The hood of a window-washing head nods on two level pins, so that it can lie flat on the glass. Each pin needs a bracket on the hood's back. Datum: the pin's axis.

- The hood's flat back lies 20 mm ahead of the axis and can be drilled and stiffened as needed.
- An upright post, 20 mm wide, stands on the axis with 1 mm bush flanges on both sides. Its front face is 10 mm ahead of the axis. It reaches 20 mm up, and down past the bracket.
- The pin is 8 mm and must be held on both sides of the post.
- A compression spring, 13 mm outside, pushes forward from the post 23 mm below the axis with 105 N. The bracket has to seat it.
- The head must stop after about 7° one way and 6° the other.
- Half the wet head's weight, 47 N, and 17 N of thrust.
- Wet, outdoors; 100 a year.

A pin held on both sides of a post, with a flat back to screw down, is a piece of channel. Standard 30 × 30 × 3 mm channel in 6063-T6, sawn 61 mm long, has 24 mm between its legs for the 22 mm over post and flanges. The loads are small, so the 3 mm wall is ample. Both legs are reamed in one jig, which keeps the pin square.

The fixing screws also serve as stops. The channel's back leaves 7 mm in front of the post. An M5 cap head, 5 mm high and 12 mm above the axis, leaves 2 mm: 2 / 16 at the head's far edge is 7°. An M5 button head, 2.75 mm high and 37 mm below the axis, leaves 4.25 mm, about 6°. No separate stop pieces are needed.

A 4.5 mm hole 23 mm below the axis takes an M4 screw, whose head centres the spring.

The part in FreeCAD (millimetres):

```python
"""Pitch bracket. A channel that runs along y, which points up in use; its back lies on the hood, toward +x.
The pin's axis runs along z, at x = 117 and y = 12.5."""

import FreeCAD as App
import Part
from FreeCAD import Vector

CLEAR = {3: 3.4, 4: 4.5, 5: 5.5, 6: 6.6, 8: 9}
LEAD_IN = 0.5
PIN_D = 8
PITCH_AT = (117, 290)
CHANNEL, CHANNEL_T = 30, 3
CHANNEL_Z, CHANNEL_SCREW_Z = ([PITCH_AT[1] + z for z in pair] for pair in ((-43, 18), (12, -37)))  # the screws' heads end the pitch
PITCH_SPRING_Z = PITCH_AT[1] - 23
HOOD_X = 137
UP = Vector(0, 0, 1)
WALL = Vector(1, 0, 0)


def drill(shape, points, face, d, depth):
    """Holes from points on a face that looks along face."""
    return shape.cut([Part.makeCylinder(d / 2, depth, p, face * -1) for p in points])


def seat(shape, points, face, d, depth, through=False):
    """Reamed or bored holes with a lead-in; through: at both ends."""
    shape = drill(shape, points, face, d, depth)
    for start, way in [(0, 1), (-depth, -1)][:1 + through]:
        shape = shape.cut([Part.makeCone(d / 2 + LEAD_IN, d / 2, LEAD_IN, p + face * start, face * -way)
                           for p in points])
    return shape


back, tip, half = HOOD_X, HOOD_X - CHANNEL, CHANNEL / 2
leg = [(back, half), (tip, half), (tip, half - CHANNEL_T), (back - CHANNEL_T, half - CHANNEL_T)]
middle = sum(CHANNEL_Z) / 2
length = CHANNEL_Z[1] - CHANNEL_Z[0]

points = [Vector(x, -length / 2, z) for x, z in leg + [(x, -z) for x, z in leg[::-1]]]
bracket = Part.Face(Part.makePolygon(points + points[:1])).extrude(Vector(0, length, 0))
bracket = drill(bracket, [Vector(back, z - middle, 0) for z in CHANNEL_SCREW_Z], WALL, CLEAR[5], CHANNEL_T)
bracket = drill(bracket, [Vector(back, PITCH_SPRING_Z - middle, 0)], WALL, CLEAR[4], CHANNEL_T)
bracket = seat(bracket, [Vector(PITCH_AT[0], PITCH_AT[1] - middle, half)], UP, PIN_D, CHANNEL, True)

result = bracket
Part.show(result)
```
